Needed: the first gear of a truck's traction drive, 400 a year. It sits on the motor shaft and drives a spur wheel with 89 straight teeth, module 1.5, pressure angle 20 degrees. The axes are 82.5 mm apart.

The wheel's teeth are 20 mm wide. From the pinion's seat on the shaft shoulder, they start 1 mm and end 21 mm away. The shaft is 14 mm across, with a 5 mm key 16 mm long. A washer of 15 mm diameter holds the pinion on the shaft's end. The round room in the gear case is 50 mm across.

The motor gives 3.4 Nm for an hour and 13 Nm at peak, in both directions, at up to 4,150 rpm. A brake on the same shaft stops the laden truck through these teeth, with 16 Nm. The teeth run in an oil bath that is shared with a bevel stage.

The centre distance settles the tooth count: 2 × 82.5 / 1.5 − 89 = 21 teeth. That is above the 17 at which a 20 degree tooth begins to be undercut, so no profile shift is needed.

The brake loads the teeth more than the motor does: the tooth force is then 2 × 16 Nm / 31.5 mm = 1,016 N. Over a 20 mm face that bends the tooth with about 100 MPa, which is low. Wear decides instead, because each pinion tooth meets the wheel over four times per wheel turn at up to 4,150 rpm. I therefore use 16MnCr5, hobbed, case-hardened and ground.

The pinion is 22 mm wide and stands 1 mm past the wheel's teeth at each end, so the full face carries even if shims shift the wheel a little. The keyway's corners reach 9.6 mm from the axis and the tooth roots lie at 13.9 mm. That leaves over 4 mm of steel, nearly three modules. It has no hub: the teeth run the full width, and both end faces are flat.

The model, in FreeCAD:

```python
"""Motor pinion."""

import math

import FreeCAD as App
import Part
from FreeCAD import Vector

KEY_PLAY = 0.06
SPUR_M = 1.5
PINION_TEETH = 21
RING_W = 22


def sin(degrees):
    return math.sin(math.radians(degrees))


def cos(degrees):
    return math.cos(math.radians(degrees))


def polar(r, a):
    return Vector(r * cos(a), r * sin(a), 0)


def spline(points):
    curve = Part.BSplineCurve()
    curve.interpolate(points)
    return curve.toShape()


def teeth_face(module, count):
    """Involute teeth of 20 degrees with their root fillets, the first on +X."""
    pitch = module * count / 2
    base, tip, root = pitch * cos(20), pitch + module, pitch - 1.25 * module

    def involute(a):
        return math.tan(a) - a

    def half(r):
        return math.degrees((math.pi - BACKLASH * 2) / 2 / count + involute(math.radians(20)) - involute(math.acos(min(base / r, 1))))

    fillet = (0.42 if count < 30 else 0.32) * module
    low = root + fillet
    flank = [(root, half(low) + math.degrees(0.73 * fillet / root))]
    flank += [(r, half(r)) for r in (low + (tip - low) * k / 4 for k in range(5))]
    root_half, tip_half = flank[0][1], flank[-1][1]
    edges = []
    for k in range(count):
        a = 360 * k / count
        edges += [
            spline([polar(r, a - h) for r, h in flank]),
            Part.Arc(polar(tip, a - tip_half), polar(tip, a), polar(tip, a + tip_half)).toShape(),
            spline([polar(r, a + h) for r, h in flank[::-1]]),
            Part.LineSegment(polar(root, a + root_half), polar(root, a + 360 / count - root_half)).toShape(),
        ]
    return Part.Face(Part.Wire(edges))


def hub_keyway(d, z0, z1):
    """DIN 6885 keyway (D10) in a bore of diameter d, toward +X."""
    width, _, _, hub = KEYS[d]
    return Part.makeBox(d / 2 + hub, width + KEY_PLAY, z1 - z0, Vector(0, -(width + KEY_PLAY) / 2, z0))


BACKLASH = 0.06  # in modules, off each gear's tooth
KEYS = {14: (5, 5, 3, 2.3), 15: (5, 5, 3, 2.3), 20: (6, 6, 3.5, 2.8), 28: (8, 7, 4, 3.3)}  # width, height, depth in shaft, depth in hub


def keyed_pinion(module, teeth, shaft):
    pinion = teeth_face(module, teeth).extrude(Vector(0, 0, RING_W))
    pinion = pinion.cut(Part.makeCylinder(shaft / 2, RING_W))
    return pinion.cut(hub_keyway(shaft, 0, RING_W))


result = keyed_pinion(SPUR_M, PINION_TEETH, 14)
Part.show(result)
```
